The last turning member of a picking robot: a universal joint drives it from above, and it carries the tool.

Datum: tool face, z up, joint pins along x.
- Tool flange ISO 9409-1-31.5-4-M5: Ø40, bore Ø20, four M5 on Ø31.5 at 45°, Ø5 dowel hole at 180°. In the middle, a G1/8 thread for a cup without a tool.
- Two bearings, bore 45, go on from below; inner rings and spacer fill z = 8 to 32. A nut M45 × 1 clamps them from z = 1.5.
- The fixed cap above them has a Ø55 hole and ends at z = 35; its screw heads, on Ø68, reach z = 39.
- Joint centre at z = 70. Bushes Ø10 enter from outside at x = ±26. The joint's other half tilts 40° and sweeps down to z = 45.
- Load: 16 N m, 52 N down; rarely, 3.2 kN pushes up from the bearings against the joint.
- Low mass and no play. 150 a year.

Flange and joint fork could be two pieces, but the connection between them would add play and height. I make them one, in 6061-T6 for its mass. Bearing seat, thread and flange are turned in one chucking, so the tool runs true to the bearings. The ears are milled afterwards.

The order of diameters follows from assembly: flange 40, thread and seat 45, shoulder 49. Bearings and nut therefore pass over the flange from below. The seat is 0.01 mm over 45 for a light press fit, and a relief groove lets the thread run out before it.

Above the shoulder a head of Ø57, 6 mm thick, covers the cap's 55 mm hole with 1 mm beneath it, and passes inside the cap's screw heads. Its top at z = 42 stays 3 mm below the tilting half of the joint.

The ears stand from there, 8 mm thick, with a 10 mm radius round the bushes.

The G1/8 hole ends blind at z = 22, so it holds a cup but brings it no air. Nor is there room for a hose at this part: nut, bearings and cap surround it from z = 1.5 to 35, the head is only 6 mm thick, and the joint passes 3 mm above it. A cup without a tool therefore hangs on a holder with a side port below the tool face. I ask the tool's designer for this holder: a collar of Ø30 that seats on the tool face, and a solid G1/8 stud 14 mm long, 4 through the Ø20 bore and 10 in the thread. Shims under the collar turn the port toward the hose.

The model, in CadQuery:

```python
"""Spindle. The origin lies 62 mm above the tool face, so z here is the brief's z less 62."""

from functools import cache
from math import atan2, cos, degrees, hypot, radians, sin
import cadquery as cq

LOW_JOINT_RISE = 8  # joint centre above the origin
PITCH = {3: 0.5, 4: 0.7, 5: 0.8, 6: 1.0, 8: 1.25, 10: 1.5, 12: 1.75}
TAP_DRILL = {3: 2.5, 4: 3.3, 5: 4.2, 6: 5.0, 8: 6.8, 10: 8.5, 12: 10.2}
G18_D = 9.728
G18_DRILL = 8.8
LEAD_IN = 0.5
BEARING_GRIP = 0.01  # k5 on the shaft; the thin outer rings slip into an H6 bore, and a cap clamps them against its lip
DOWEL_DEPTH = 10
EAR_IN, EAR_OUT, EAR_R, FORK_FLOOR = 18, 26, 10, 28
BUSH_D = 10
BEARING_BORE = 45
BEARING_W = 7
BEARING_SEAT = -54
SPACER_L = 10
PRELOAD = 0.1
BEARING_TOP = BEARING_SEAT + 2 * BEARING_W + SPACER_L
NUT_END = -60.5
NUT_RELIEF_D, NUT_RELIEF = 43.4, (-55, -53)
TOOL_FACE, TOOL_FLANGE_D = -62, 40
TOOL_CIRCLE, TOOL_PILOT, TOOL_PILOT_DEPTH, TOOL_THREAD, TOOL_PORT_THREAD = 31.5, 20, 4, 10, 19  # ISO 9409-1-31.5-4-M5
SPINDLE_SHOULDER_D, SPINDLE_HEAD_D, SPINDLE_HEAD_T = 49, 57, 6
SPINDLE_TOP = LOW_JOINT_RISE - FORK_FLOOR
TOOL_ANGLE = 90


def polar(r, angle):
    return r * cos(radians(angle)), r * sin(radians(angle))


def ring_of(circle, count, start=0):
    return [polar(circle / 2, start + 360 * k / count) for k in range(count)]


def turn(point, angle):
    return polar(hypot(*point), degrees(atan2(point[1], point[0])) + angle)


def below(part, points):
    """Places on the tool face, which looks down, so its local y runs along -y."""
    return part.faces("<Z").workplane(origin=(0, 0, TOOL_FACE)).pushPoints([(x, -y) for x, y in points])


def tapped(part, points, m, depth):
    """A blind thread, drilled three pitches deeper."""
    part = below(part, points).hole(m, depth)
    return below(part, points).hole(TAP_DRILL[m], depth + 3 * PITCH[m])


def turned(*corners):
    """A solid revolved about z, from (diameter, z) corners."""
    return (
        cq.Workplane("XZ")
        .polyline([(d / 2, z) for d, z in corners])
        .close()
        .revolve(360, (0, 0, 0), (0, 1, 0))
    )


def ears():
    """The two ears, with their roots down; their bushes go in from outside."""
    return (
        cq.Workplane("YZ", origin=(EAR_IN, 0, LOW_JOINT_RISE))
        .moveTo(-EAR_R, -FORK_FLOOR)
        .lineTo(EAR_R, -FORK_FLOOR)
        .lineTo(EAR_R, 0)
        .threePointArc((0, EAR_R), (-EAR_R, 0))
        .close()
        .extrude(EAR_OUT - EAR_IN)
        .faces(">X")
        .workplane(origin=(EAR_OUT, 0, LOW_JOINT_RISE))
        .cskHole(BUSH_D, BUSH_D + 2 * LEAD_IN, 90)
        .mirror("YZ", union=True)
    )


TOOL_HOLES = ring_of(TOOL_CIRCLE, 4, 45)
TOOL_PIN = polar(TOOL_CIRCLE / 2, 90)
FLANGE_PIN = turn(TOOL_PIN, TOOL_ANGLE)  # dowel hole at 180 degrees; it clocks the tool so that its air port faces the hose
BEARING_JOURNAL = BEARING_BORE + BEARING_GRIP
FLANGE_OUTSIDE = TOOL_FLANGE_D - 0.03  # h8
SPINDLE_SHOULDER = BEARING_TOP - PRELOAD / 2


def spindle_inside():
    """From the end of the air port to the tool face; (diameter, z) corners."""
    drill_end, thread_end = TOOL_FACE + TOOL_PORT_THREAD + 3, TOOL_FACE + TOOL_PORT_THREAD
    pilot_end = TOOL_FACE + TOOL_PILOT_DEPTH
    return [
        (0, drill_end),
        (G18_DRILL, drill_end),
        (G18_DRILL, thread_end),
        (G18_D, thread_end),  # takes the holder of a cup without a tool; blind, so the air comes in at the holder's side
        (G18_D, pilot_end),
        (TOOL_PILOT, pilot_end),
        (TOOL_PILOT, TOOL_FACE + LEAD_IN),
        (TOOL_PILOT + 2 * LEAD_IN, TOOL_FACE),
    ]


def spindle_outside():
    """From the tool flange to the head; (diameter, z) corners."""
    c, head = LEAD_IN, SPINDLE_TOP - SPINDLE_HEAD_T
    return [
        (FLANGE_OUTSIDE - 2 * c, TOOL_FACE),
        (FLANGE_OUTSIDE, TOOL_FACE + c),
        (FLANGE_OUTSIDE, NUT_END),
        (BEARING_BORE - 2 * c, NUT_END),
        (BEARING_BORE, NUT_END + c),
        (BEARING_BORE, NUT_RELIEF[0]),
        (NUT_RELIEF_D, NUT_RELIEF[0]),
        (NUT_RELIEF_D, NUT_RELIEF[1]),
        (BEARING_JOURNAL, NUT_RELIEF[1]),
        (BEARING_JOURNAL, SPINDLE_SHOULDER),
        (SPINDLE_SHOULDER_D, SPINDLE_SHOULDER),
        (SPINDLE_SHOULDER_D, head),
        (SPINDLE_HEAD_D, head),
        (SPINDLE_HEAD_D, SPINDLE_TOP),
    ]


@cache
def make_spindle():
    """Tool flange and lower fork in one."""
    part = turned(*spindle_inside(), *spindle_outside(), (0, SPINDLE_TOP)).union(ears())
    part = tapped(part, TOOL_HOLES, 5, TOOL_THREAD)
    return below(part, [FLANGE_PIN]).cskHole(5, 5 + 2 * LEAD_IN, 90, DOWEL_DEPTH)


result = make_spindle()
```
